- Carries one motor of a quadcopter for learners, who will break it and want a cheap spare.
- Datum: frame centre, x outward along the arm. Two flat plates clamp it out to x = 37, with M3 screws at x = 14.1, 21.6 and 31.1.
- Three more arms lie in the same plane, 90° apart, and all four reach in to the centre.
- Motor axis at x = 125, square to the arm. M3 screws from below on a 16 x 19 mm pattern; the shaft end, 8 mm across, needs a hole.
- A foot 30 x 12 mm is stuck underneath, from x = 80 to 110.
- Thrust: 8 N upward at the motor.
- The frame must fit a 240 mm square whose sides lie at 45° to the arms.
- 1,200 a year, plus spares.

A spare has to be cheap, so the arm is a flat piece, drilled and routed from 4 mm phenolic laminate with no second operation. The beam is 13 mm wide. At the outer screw hole 9.8 mm is left, and thrust gives 8 x 94 / (9.8 x 4² / 6) = 29 MPa, against about 100 MPa at break. The price is flex: at 7.5 GPa, the 88 mm of free arm lifts 3.5 mm at full thrust.

The root ends in a right-angled point, so four arms meet at the centre with 0.2 mm between them. From about x = 100 the beam widens into a 25 mm round seat with five star points. The points reach 107.4 mm from the centre across the square, inside the 120 mm allowed.

Four slots, 3.2 mm wide, let the screws sit at 8 to 10 mm radius, so one seat takes both spacings of the motor. The shaft hole is 8.5 mm.

The part in build123d (millimetres):

```python
"""Arm."""

from math import cos, hypot, radians, sin, sqrt, tan
from build123d import *

def polar(centre, radius, angle):
    return (centre[0] + radius * cos(radians(angle)), centre[1] + radius * sin(radians(angle)))


ARM_T = 4
M3_CLEAR = 3.2
WHEELBASE = 250
MOTOR_X = WHEELBASE / 2
ARM_W = 13
ROOT_GAP = 0.2  # between neighbouring roots
ROOT_TIP_R = 1
SEAT_R = 12.5
FLARE_X, FLARE_R = 105, 25  # where the beam starts to widen
SHOULDER_X, SHOULDER_Y, SHOULDER_R = 116, 11.5, 12
SPIKES = ((90, 21.5), (45, 19), (0, 21.5), (-45, 19), (-90, 21.5))  # direction, reach
SPIKE_TIP_R, SPIKE_ROOT_R = 2, 1.1
SPIKE_TAPER = 15
SHAFT_HOLE = 8.5
MOTOR_PATTERN = (16, 20)  # least and most spacing of the slots, which take the 16 x 19 M3 pattern of 22xx and 23xx motors
MOTOR_SLOT_AT = 45
SCREW_SQUARES = (20, 30.5, 44)  # the middle one is the 30.5 x 30.5 M3 flight controller pattern
SCREW_RADII = tuple(side / sqrt(2) for side in SCREW_SQUARES)


def outline(rows):
    """A face bounded by lines and arcs, with rounded corners."""
    with BuildSketch() as shape:
        with BuildLine():
            for (x0, y0, _, edge), (x1, y1, _, _) in zip(rows, (*rows[1:], rows[0])):
                if edge:
                    RadiusArc((x0, y0), (x1, y1), edge)
                else:
                    Line((x0, y0), (x1, y1))
        make_face()
        for x, y, corner, _ in rows:
            if corner:
                fillet(shape.vertices().sort_by_distance((x, y, 0))[0], corner)
    face = shape.face()
    return face if face.normal_at().Z > 0 else -face


def mirrored(rows):
    """The same straight-edged rows below the x axis, on the way back."""
    return [(x, -y, corner, edge) for x, y, corner, edge in reversed(rows)]


root = ROOT_GAP / sqrt(2)
edge = ((root + ARM_W / 2, ARM_W / 2, ROOT_TIP_R, 0), (FLARE_X, ARM_W / 2, FLARE_R, 0), (SHOULDER_X, SHOULDER_Y, SHOULDER_R, 0), (MOTOR_X, SEAT_R, 0, 0))
beam = ((root, 0, ROOT_TIP_R, 0), *edge, *mirrored(edge))
with BuildPart() as arm:
    with BuildSketch() as plan:
        add(outline(beam))
        with Locations((MOTOR_X, 0)):
            Circle(SEAT_R)
        for direction, reach in SPIKES:
            tip = polar((reach - SPIKE_TIP_R, 0), SPIKE_TIP_R, 90 - SPIKE_TAPER)
            foot = tip[1] + (tip[0] - SEAT_R / 2) * tan(radians(SPIKE_TAPER))
            spike = ((SEAT_R / 2, foot, 0, 0), (*tip, 0, SPIKE_TIP_R), (tip[0], -tip[1], 0, 0), (SEAT_R / 2, -foot, 0, 0))
            with Locations(Location((MOTOR_X, 0), direction)):
                add(outline(spike))
        valleys = [v for v in plan.vertices() if hypot(v.X - MOTOR_X, v.Y) < SEAT_R + SPIKE_ROOT_R and v.X > MOTOR_X - SEAT_R / 2]
        fillet(valleys, SPIKE_ROOT_R)
    extrude(amount=ARM_T)
    with BuildSketch():
        with Locations((MOTOR_X, 0)):
            Circle(SHAFT_HOLE / 2)
            with PolarLocations(sum(MOTOR_PATTERN) / 4, 4, MOTOR_SLOT_AT):
                SlotCenterToCenter((MOTOR_PATTERN[1] - MOTOR_PATTERN[0]) / 2, M3_CLEAR)
        with Locations([(r, 0) for r in SCREW_RADII]):
            Circle(M3_CLEAR / 2)
    extrude(amount=ARM_T, mode=Mode.SUBTRACT)

result = arm.part
```
